- Protects a gas charging valve at the end of an accumulator from knocks by tools and hoses
- Datum: the accumulator's flat end face, 68 mm in diameter, valve in the centre
- The valve with its cap stands 24 mm high and is 16.2 mm across its corners
- Two M4 threads in the end face, 22.5 mm to either side of the valve, 6 mm deep
- Comes off for charging, which is rare
- Indoors, with some oil; hands will touch it
- Quantity: 150 a year

A knock can come from the end or the side, so the guard is a hat that bridges the valve. It is 32 mm high outside, which leaves 6.5 mm above the valve's cap. Inside it is 23 mm wide, 3.4 mm clear of the valve's corners on each side.

At 150 a year, a flat strip cut by laser and bent four times needs no special tool. DC01 sheet, 1.5 mm thick, takes the 1.5 mm inside radius without cracking. All bends are square and parallel, so one press-brake set-up does them.

The feet span 56 mm and stay on the 68 mm end face. Their 4.5 mm holes clear the M4 screws, and the corners are rounded to 2 mm. Two sides stay open, so the valve can be seen. Tumbling takes off the laser's sharp edges before painting.

The model, in build123d:

```python
"""Valve guard. A hat of sheet over the gas valve; its feet lie on z = 0."""

from build123d import *

GUARD_T, GUARD_R, GUARD_W, GUARD_H, GUARD_L, GUARD_SPAN = 1.5, 1.5, 26, 32, 32, 56
GUARD_SCREW, GUARD_HOLE, GUARD_CORNER = 22.5, 4.5, 2
UP = (0, 0, 1)
ON_BASE = (Align.CENTER, Align.CENTER, Align.MIN)


def outline(points, plane=Plane.XY, rounds=()):
    """A sketch through the points; rounds: (point, radius) for the corners that are rounded."""
    with BuildSketch() as sketch:
        with BuildLine():
            Polyline(*points, close=True)
        make_face()
        for corner, radius in rounds:
            fillet(sketch.vertices().sort_by_distance((*corner, 0))[0], radius)
    return plane * sketch.sketch


def facing(at, way, x_dir=None):
    return Plane(at, x_dir=x_dir, z_dir=way).location


def peg(d, length, at=(0, 0, 0), way=UP, mode=Mode.ADD):
    with Locations(facing(at, way)):
        Cylinder(d / 2, length, align=ON_BASE, mode=mode)


def passage(d, length, at=(0, 0, 0), way=UP):
    peg(d, length, at, way, Mode.SUBTRACT)


t, w, h, s = GUARD_T, GUARD_W / 2, GUARD_H, GUARD_SPAN / 2
half = [(w, h), (w, t), (s, t), (s, 0), (w - t, 0), (w - t, h - t)]
radii = [((w, h), GUARD_R + t), ((w, t), GUARD_R), ((w - t, 0), GUARD_R + t), ((w - t, h - t), GUARD_R)]
with BuildPart() as guard:
    extrude(outline(half + [(-x, z) for x, z in half[::-1]], Plane.XZ, [((k * x, z), r) for (x, z), r in radii for k in (-1, 1)]), GUARD_L / 2, both=True)
    fillet([e for e in guard.edges().filter_by(Axis.Z) if abs(e.center().X) > s - t], GUARD_CORNER)
    for x in (-GUARD_SCREW, GUARD_SCREW):
        passage(GUARD_HOLE, t, (x, 0, 0))

result = guard.part
```
